A rectangular post rises through the flat plastic top of a robot's body. The hole round it needs a raised rim, so that a spilled drink or a wet cloth doesn't drain onto the electronics below.

1. Datum: the post's centre. The post is 127 mm across and 101.6 mm deep.
2. The top is black ABS, and its hole is 131 × 105.6 mm with 10 mm corners.
3. The top is lowered over the standing post with the rim already on it.
4. A screen on the post's front overhangs the top, with 10 mm of air beneath it.
5. A switch knob comes up through a 38 mm hole, 112 mm behind the post's centre.
6. The quantity is 200 a year, with no money for a mould.

A flat ring, cut on a router from 7.9 mm ABS sheet, needs no mould, and the cutter gets round the opening's 10 mm corners. It mustn't be laser cut: ABS this thick melts and chars, and its fumes contain hydrogen cyanide. ABS also glues well to the ABS top and expands with it, so the joint isn't strained by warmth.

The thickness comes from the screen. It leaves 10 mm, and the ring uses 7.9, so 2 mm of air remains where the ring passes under the screen. Sheet of 9.5 mm would leave only 0.5 mm.

The opening repeats the hole in the top, 131 × 105.6 mm, and so clears the post by 2 mm all round while the top is lowered. Outside, the ring is 200 × 162 mm. That gives at least 28 mm of width for glue, and its rear edge stops 12 mm short of the knob's hole.

The part in FreeCAD (millimetres):

```python
"""Post collar."""

import FreeCAD as App
import Part
from FreeCAD import Vector

T79 = 7.94
COLLAR = (200, 162)
POST_W = 127
POST_D = 101.6


def centred(w, h, r):
    """A plate of thickness T79, centred on the Z axis, with round corners."""
    plate = Part.makeBox(w, h, T79, Vector(-w / 2, -h / 2, 0))
    corners = [e for e in plate.Edges if abs(e.CenterOfMass.z - T79 / 2) < 1e-6]
    return plate.makeFillet(r, corners)


result = centred(*COLLAR, 12).cut(centred(POST_W + 4, POST_D + 4, 10))
Part.show(result)
```
